A cover is wanted for the electronics end of a robot arm's joint, where people work close by. The joint is a barrel 118 mm across; heights count from its output plane. The barrel's open edge is a slanting curve: 75 mm high opposite the side port, 92 in the middle and 125 above the port. A foam strip 1.2 mm thick when squeezed lies on it. Three pillars with M3 threads end at 112.6 mm, on a 96 mm circle, one of them toward the port. Inside, a brake plunger rises to 122 mm at 30.5 mm from the axis, and wires arch to about 124 mm. The joint must open for service. Dust and knocks are the only loads, and 90 covers are used a year.

The edge is a curve in space and the number is 90 a year, without a mould. Printing in PA12 powder makes that curve as easily as a straight one, and nylon takes knocks without cracking.

The cover is a cup with 2.5 mm walls. Its top is a shallow dome of 300 mm radius, 135 mm high at its crest, which clears wires and plunger. A 9 mm radius runs round the rim, so no edge meets a person.

Three wells lead down to the pillars and end in floors 3 mm thick, with 3.4 mm holes for M3 screws. The heads lie deep in the wells, out of reach of sleeves. Toward the port the barrel's edge is higher than the pillar, so that well hangs below the edge and enters the housing.

The part in FreeCAD (millimetres):

```python
"""Large lid."""

import math
import FreeCAD as App
import Part
from FreeCAD import Vector

BOARD_T = 1.6
d = 118
seam = (75, 92, 125)
lid_top = 135
lid_crown = (25, 300)
lid_edge = 9
floor = 76
rear_t = 5
post_r, post_turn, post_l = 48, 0, 15
SEAL_T = 1.2
LID_WALL = 2.5
UPPER_POST = 15
flange_top = floor + rear_t
board_z = flange_top + post_l
board_top = board_z + BOARD_T


def polar(radius, angle, z=0):
    return Vector(radius * math.cos(math.radians(angle)), radius * math.sin(math.radians(angle)), z)


def holes(places, d, depth):
    """Plain holes, each along -z of its place."""
    return [Part.makeCylinder(d / 2, depth + 1, p - Vector(0, 0, depth)) for p in places]


def posts(z):
    return [polar(post_r, post_turn + 120 * k, z) for k in range(3)]


def above_seam(lift=0):
    """All that lies on the lid's side of the curved seam."""
    r = d / 2 + 1
    low, middle, high = [Vector(x, -d, z + lift) for x, z in zip((-r, 0, r), seam)]
    arc = Part.Arc(low, middle, high).toShape()
    sides = Part.makePolygon([high, Vector(r, -d, 2 * lid_top), Vector(-r, -d, 2 * lid_top), low])
    return Part.Face(Part.Wire([arc] + sides.Edges)).extrude(Vector(0, 2 * d, 0))


def lid_body(inset):
    """A cup with a shallow crown, whose top lies a little off the barrel's axis."""
    centre, crown = lid_crown
    low = seam[0] - 5
    body = Part.makeCylinder((d + 1) / 2 - inset, lid_top + 5 - low, Vector(0, 0, low))
    sphere = Part.makeSphere(crown - inset)
    sphere.Placement = App.Placement(
        Vector(centre, 0, lid_top - crown),
        App.Rotation(Vector(1, 0, 0), 90) * App.Rotation(Vector(0, 0, 1), 180))
    body = body.common(sphere).removeSplitter()
    top = [f for f in body.Faces if isinstance(f.Surface, Part.Sphere)][0]
    return body.makeFillet(lid_edge - inset, top.Edges)


seat, outside = board_top + UPPER_POST, lid_body(0)
hollow = lid_body(LID_WALL)
wells = Part.makeCompound([Part.makeCylinder(5, lid_top, p) for p in posts(seat)])
wells = wells.common(lid_body(1))

lid = outside.cut(hollow)
lid = lid.common(above_seam(SEAL_T))
lid = lid.fuse(wells.Solids).removeSplitter()  # on the port's side the screw's well hangs below the seam
lid = lid.cut(holes(posts(lid_top), 6.6, lid_top - seat - 3))
lid = lid.cut(holes(posts(seat + 3), 3.4, 4))

result = lid.removeSplitter()
Part.show(result)
```
